Front housing and shield of an RJ45 panel jack. Datum: face centre, y rearward, z up, mm.
- Port to IEC 60603-7, centred at z -0.8; plug pull 50 N.
- Face 14.5 x 16. Panel 1.5 thick, rear at y 10; hook its hole's lower edge, z -8.
- Panel latch: tongue 8.6 x 1.1 on z 8, y 14.2 to 17.6. Bond spring, 8.84 wide, at z -8.
- Insert from the rear: carrier 11.3 wide, z 2.75 to 7.1, from y 1.6, runners 12.5 wide, comb to z -0.55 from y 8.8; board 11.4 x 14 at y 12.8, pushing forward with 200 N; block 14 x 12.6 behind it, side barbs 4.8 wide catching at y 15.4.
- Two shield springs: roots 3.88 wide, centred at z -0.8, x ±6.46, y 8.5 to 10.8.
- Two covers on 1.6 pins: x ±5.8 to 7.1, y 15.3, z ±9; 58 N rearward on each pin.

1,000,000 a year.

One piece has to shield, hold the plug, hook the panel and carry two hinges, so I cast it in zinc by the hot-chamber process and plate it with nickel. Beside the port the wall is 1.2 to 1.3 mm, and at least 0.7 behind the grooves for the shield springs.

The plug's latch catches behind two ledges 1.15 high and 2.4 deep: 50 / (2 x 1.15 x 2.4) = 9 MPa in shear. A lug 1.8 high takes the hole's lower edge, and a collar at y 10 stops the sheet, with a gap of 1.7 between them.

The covers pull rearward, so their 1.75 mm seats open to the front, and a staked lip 0.4 high keeps each pin in. The board lands on cast ledges. Windows 1.6 long in the collar take the block's barbs; slides form them.

The port is cored from both ends. Where the cores pass, the walls lean 3 degrees; elsewhere the draft is mostly 0.5.

The part in FreeCAD (millimetres):

```python
"""Body."""

import FreeCAD as App
import Part
from FreeCAD import Vector
from math import radians, tan

DRAFT = 0.5
SHUT = 3  # lean of the edges along which a mould's halves shut on each other
SLOPE, LEAN = tan(radians(DRAFT)), tan(radians(SHUT))
WALL, EDGE_R, CORNER_R, PLAY = 1.0, 0.2, 0.4, 0.1
NOSE_W, NOSE_H = 14.5, 16  # keystone face
WIDTH = 16.2
PANEL_Y, HOOK_Y = 10, 8.3  # keystone hole: the panel lies between the hooks and the collar
BEVEL_Y, COLLAR_Y, BEVEL_Z = 13.5, 17.5, 6
SCALLOP_Y, SCALLOP_H = 12.6, 7.8
WINDOW_Y, WINDOW_L, WINDOW_H = 14, 1.6, 5.2
DECK_W, BODY_L = 14, 19.3
RIDGE_Y, RIDGE_Z, BOSS_Y, BOSS_Z = 12.8, 8.8, 14.1, 9.8
LUG_Y, LUG_W, LUG_H = 5, 6, 1.8  # fixed keystone hook, higher than the latch can yield
RELIEF_X, RELIEF_Y, RELIEF_W, RELIEF_L, RELIEF_D = 5.3, 5.7, 1.8, 9, 2.7  # cored from below
PORT_W, PORT_H, PORT_Z = 11.9, 6.8, -0.8  # RJ45 jack, IEC 60603-7
STEP_W, STEP_Z, NOTCH_W, NOTCH_Z, CATCH_Y = 6.3, -5.9, 4.06, -7.05, 2.4  # RJ45 latch slots and catch
RAMP_L, RAMP_H = 1.5, 0.6
STOP_Y, STOP_Z, STOP_END = 8.5, -3.1, 11.3  # RJ45 plug stops
GROOVE_W, GROOVE_H = 13.1, 3
ROOM_W, ROOM_H = 11.8, 14.4  # room for the insert, at its mouth
TRACK_Z, TRACK_TOP = 2.65, 4.1  # tracks of the carrier, at their front end
BROW_Y, BROW_Z = 1.6, 3.5  # a bevelled lip carries the port's roof on toward the carrier, and stays 1.4 from the contacts
SEAT_X, SEAT_Z, LEDGE_X = 4, -5.8, 5.25  # shoulders for the board, which run up its edges as ledges 1.4 from the pads
BUTT_X, BUTT_Z = 5, 5.1  # the carrier backs the board's upper end, and butts on two shoulders 1.4 from the contacts
CHANNEL_Z = 4.9  # keeps the zinc 1.4 from the outer IDCs' pads
PIVOT_Y = 15.3
PIVOT_Z = 9
PIN_D = 1.6
PIN_PLAY = 0.15
MOUTH_X = 5.6
CLAW_X, CLAW_Y, CLAW_END, CLAW_Z, MOUTH_ANGLE = 5.2, 15, 19.1, 10.5, 25
STAKE_AT, STAKE_H = 0.8, 0.4  # a lip, staked up from the mouth's floor, keeps an open cover from being unhooked
TONGUE_W, TONGUE_T = 8.6, 1.1  # slides into a slot of the boss
ROOT_W = 3.8
ROOT_L = 2.3
CARRIER_Y = 1.6
CARRIER_Z = 2.75
RUNNER_H = 1.2
BOARD_T = 1.0
BOARD_Y = 12.8
BLOCK_W = 14
BLOCK_H = 12.6
BLOCK_R = 2.3
BLOCK_Y = BOARD_Y + BOARD_T
FRONT_Z = CARRIER_Z + RUNNER_H  # the crest of the carrier's front

ORIGIN, X, Y, Z = Vector(0, 0, 0), Vector(1, 0, 0), Vector(0, 1, 0), Vector(0, 0, 1)


def outline(half, *points):
    """A polygon in the side view, extruded by half its width to either side."""
    corners = [Vector(-half, y, z) for y, z in points]
    return Part.Face(Part.makePolygon(corners + corners[:1])).extrude(Vector(2 * half, 0, 0))


def arched(points, through):
    """A face in the side view, closed by an arc through a point."""
    corners = [Vector(0, y, z) for y, z in points]
    arc = Part.Arc(corners[-1], Vector(0, *through), corners[0]).toShape()
    return Part.Face(Part.Wire(Part.makePolygon(corners).Edges + [arc]))


def frustum(*ends):
    """A straight-sided core between two sections, each given as y, half width, bottom and top."""
    (y0, half0, bottom0, top0), (y1, half1, bottom1, top1) = ends
    return Part.makeWedge(-half0, y0, bottom0, bottom1, -half1, half0, y1, top0, top1, half1)


def drafted(width, height, z, y, end, draft=DRAFT):
    """A rectangular core about the height z, which narrows from y to its end."""
    inset = abs(end - y) * tan(radians(draft))
    ends = [
        (y, width / 2, z - height / 2, z + height / 2),
        (end, width / 2 - inset, z - height / 2 + inset, z + height / 2 - inset),
    ]
    return frustum(*sorted(ends))


def rounded(width, height, radius, length, draft=DRAFT):
    """A core with rounded corners, which narrows from the XZ plane toward the front."""
    tip = radius - length * tan(radians(draft))
    x, z = width / 2 - radius, height / 2 - radius
    flat = frustum((-length, x + tip, -z, z), (0, x + radius, -z, z))
    upright = frustum((-length, x, -z - tip, z + tip), (0, x, -z - radius, z + radius))
    corner = Part.makeCone(radius, tip, length, ORIGIN, Z, 90).rotated(ORIGIN, X, 90)
    corners = [
        corner.rotated(ORIGIN, Y, angle).translated(Vector(cx, 0, cz))
        for angle, cx, cz in [(0, x, z), (90, x, -z), (180, -x, -z), (270, -x, z)]
    ]
    return flat.multiFuse([upright] + corners).removeSplitter()


def port_core():
    """The RJ45 port, with its latch notch and the grooves of the shield springs."""
    lean = 2 * STOP_Y * SLOPE  # the standard's sizes hold at the plug's stops
    port = drafted(PORT_W + lean, PORT_H + lean, PORT_Z, 0, STOP_Y)
    grooves = drafted(GROOVE_W, GROOVE_H, PORT_Z, 0, STOP_Y)
    step = Part.makeBox(STEP_W, CATCH_Y, PORT_Z - STEP_Z, Vector(-STEP_W / 2, 0, STEP_Z))
    notch = outline(
        NOTCH_W / 2,
        (0, PORT_Z), (0, NOTCH_Z - RAMP_H), (RAMP_L, NOTCH_Z), (CATCH_Y, NOTCH_Z), (CATCH_Y, PORT_Z)
    )
    return port.multiFuse([grooves, step, notch])


def passing_cores():
    """The channel for the plug's latch and the carrier's tracks, which lean where their core passes the port's."""
    run = STOP_END - CATCH_Y
    channel = frustum(
        (CATCH_Y, STEP_W / 2, NOTCH_Z, TRACK_TOP),
        (STOP_END, STEP_W / 2 + run * LEAN, NOTCH_Z - run * SLOPE, TRACK_TOP),
    )
    channel = channel.makeFillet(CORNER_R, [
        e for e in channel.Edges
        if CATCH_Y + 0.1 < e.CenterOfMass.y < STOP_END - 0.1 and e.CenterOfMass.z < 0
    ])
    run = STOP_END - WALL
    tracks = frustum(
        (WALL, GROOVE_W / 2 - (BODY_L - WALL) * SLOPE, TRACK_Z, TRACK_TOP),
        (STOP_END, GROOVE_W / 2 - (BODY_L - STOP_END) * SLOPE, TRACK_Z - run * LEAN, TRACK_TOP + run * SLOPE),
    )
    tracks = tracks.makeFillet(CORNER_R, [
        e for e in tracks.Edges if WALL + 0.1 < e.CenterOfMass.y < STOP_END - 0.1
    ])
    return channel.fuse(tracks)


def room_core():
    """The room for the insert, cored from the rear in steps."""
    top, half, track = ROOM_H / 2, ROOM_W / 2, GROOVE_W / 2
    steps = [  # half width, bottom, top, front end
        (half, CARRIER_Z, top, WALL),  # carrier
        (half, STOP_Z - PLAY, TRACK_TOP, STOP_Y),  # its comb
        (track, STOP_Z - PLAY, CHANNEL_Z, STOP_END),  # tails of the IDCs
        (LEDGE_X, SEAT_Z, 0, STOP_END),
        (SEAT_X, -top, 0, STOP_END),
        (half, -top, 0, BOARD_Y),  # board
    ]
    core = passing_cores()
    for width, z0, z1, y in steps:
        step = rounded(2 * width, z1 - z0, CORNER_R, BODY_L - y)
        core = core.fuse(step.translated(Vector(0, BODY_L, (z0 + z1) / 2)))
    # the brow
    brow = outline(NOSE_W / 2, (WALL, 0), (BROW_Y, 0), (BROW_Y, CARRIER_Z), (WALL, BROW_Z))
    # the carrier's shoulders, which lean as its front does
    butt_x, butt_z = (BUTT_X + NOSE_W / 2) / 2, (BUTT_Z + NOSE_H / 2) / 2
    front = outline(
        NOSE_W,
        (0, FRONT_Z), (CARRIER_Y, FRONT_Z), (CARRIER_Y + (NOSE_H - FRONT_Z) * LEAN, NOSE_H), (0, NOSE_H)
    )
    shoulder = drafted(
        NOSE_W / 2 - BUTT_X, NOSE_H / 2 - BUTT_Z, butt_z, WALL, 2 * WALL, 2 * DRAFT
    ).common(front)
    core = core.cut(brow)
    for x in (-butt_x, butt_x):
        core = core.cut(shoulder.translated(Vector(x, 0, 0)))
    # pockets for the roots of the shield springs
    pockets = drafted(
        GROOVE_W, ROOT_W + 2 * (BODY_L - STOP_Y - ROOT_L) * SLOPE, PORT_Z, BODY_L, STOP_Y
    )
    block = rounded(
        BLOCK_W + 2.5 * PLAY, BLOCK_H + 2.5 * PLAY, BLOCK_R + PLAY, BODY_L - BLOCK_Y + 2 * PLAY
    ).translated(Vector(0, BODY_L, 0))
    return core.fuse(pockets).fuse(block)


def tongue_slots():
    """The slots through both hinge bosses, for the latch above and the bond spring below."""
    z = (NOSE_H + TONGUE_T) / 2
    return Part.makeCompound([
        drafted(TONGUE_W + 2 * PLAY, TONGUE_T, height, COLLAR_Y, BOSS_Y) for height in (-z, z)
    ])


staked = True

top, seat_r = NOSE_H / 2, (PIN_D + PIN_PLAY) / 2
mouth = App.Placement(Vector(MOUTH_X, PIVOT_Y, PIVOT_Z), App.Rotation(X, -MOUTH_ANGLE))
collar = arched(
    [
        (PANEL_Y, -SCALLOP_H / 2), (PANEL_Y, -top), (BEVEL_Y, -top), (COLLAR_Y, -BEVEL_Z),
        (COLLAR_Y, BEVEL_Z), (BEVEL_Y, top), (PANEL_Y, top), (PANEL_Y, SCALLOP_H / 2),
    ],
    (SCALLOP_Y, 0),
).extrude(Vector(WIDTH, 0, 0)).translated(Vector(-WIDTH / 2, 0, 0))
collar = collar.makeFillet(EDGE_R, [e for e in collar.Edges if abs(e.CenterOfMass.x) > WIDTH / 4])

# ridge, hinge boss and claws, alike above and below
deck = outline(
    DECK_W / 2,
    (RIDGE_Y, 0), (COLLAR_Y, 0), (COLLAR_Y, top - WALL), (BODY_L, top - WALL), (BODY_L, top), (COLLAR_Y, top),
    (COLLAR_Y, BOSS_Z), (BOSS_Y, BOSS_Z), (BOSS_Y, RIDGE_Z), (RIDGE_Y, RIDGE_Z)
)
claw = Part.makeBox(
    DECK_W / 2 - CLAW_X, CLAW_END - CLAW_Y, CLAW_Z - top + WALL / 2, Vector(CLAW_X, CLAW_Y, top - WALL / 2)
)
claw = claw.makeFillet(CORNER_R - PLAY, [
    e for e in claw.Edges
    if e.CenterOfMass.z > CLAW_Z - 0.1 and CLAW_X + 0.1 < e.CenterOfMass.x < DECK_W / 2 - 0.1
])
seat = [(0, seat_r), (-2 * PIN_D, seat_r), (-2 * PIN_D, -seat_r)]
if staked:  # the punch leaves a dent as large as the lip
    flank = 0.75 * STAKE_H
    seat += [
        (-STAKE_AT - 3 * flank, -seat_r),
        (-STAKE_AT - 2 * flank, -STAKE_H - seat_r),
        (-STAKE_AT - flank, -seat_r),
        (-STAKE_AT, STAKE_H - seat_r),
        (-STAKE_AT + flank, -seat_r),
    ]
seat.append((0, -seat_r))
pin_mouth = arched(seat, (seat_r, 0)).extrude(Vector(DECK_W, 0, 0))
pin_mouth.Placement = mouth
deck = deck.fuse(claw).fuse(claw.mirror(ORIGIN, X))
deck = deck.cut(pin_mouth).cut(pin_mouth.translated(Vector(-2 * MOUTH_X - DECK_W, 0, 0)))
deck = deck.fuse(deck.mirror(ORIGIN, Z)).removeSplitter()

body = Part.makeBox(NOSE_W, BEVEL_Y, NOSE_H, Vector(-NOSE_W / 2, 0, -top))
body = body.makeFillet(EDGE_R, [e for e in body.Edges if e.CenterOfMass.y < BEVEL_Y - 0.1])
body = body.fuse(collar).fuse(deck)
# fixed hook
hook = outline(
    LUG_W / 2,
    (LUG_Y, -top), (HOOK_Y - WALL, -top - LUG_H), (HOOK_Y, -top - LUG_H), (HOOK_Y, -top)
)
relief = rounded(RELIEF_W, RELIEF_L, CORNER_R, RELIEF_D, 2 * DRAFT).rotated(ORIGIN, X, -90)
reliefs = Part.makeCompound([
    relief.translated(Vector(x, RELIEF_Y, -top)) for x in (RELIEF_X, -RELIEF_X)
])
# windows for the block's barbs
windows = Part.makeBox(2 * WIDTH, WINDOW_L, WINDOW_H, Vector(-WIDTH, WINDOW_Y, -WINDOW_H / 2))
body = body.fuse(hook).removeSplitter().cut(reliefs).cut(windows)

result = body.cut(port_core()).cut(room_core()).cut(tongue_slots()).removeSplitter()
Part.show(result)
```
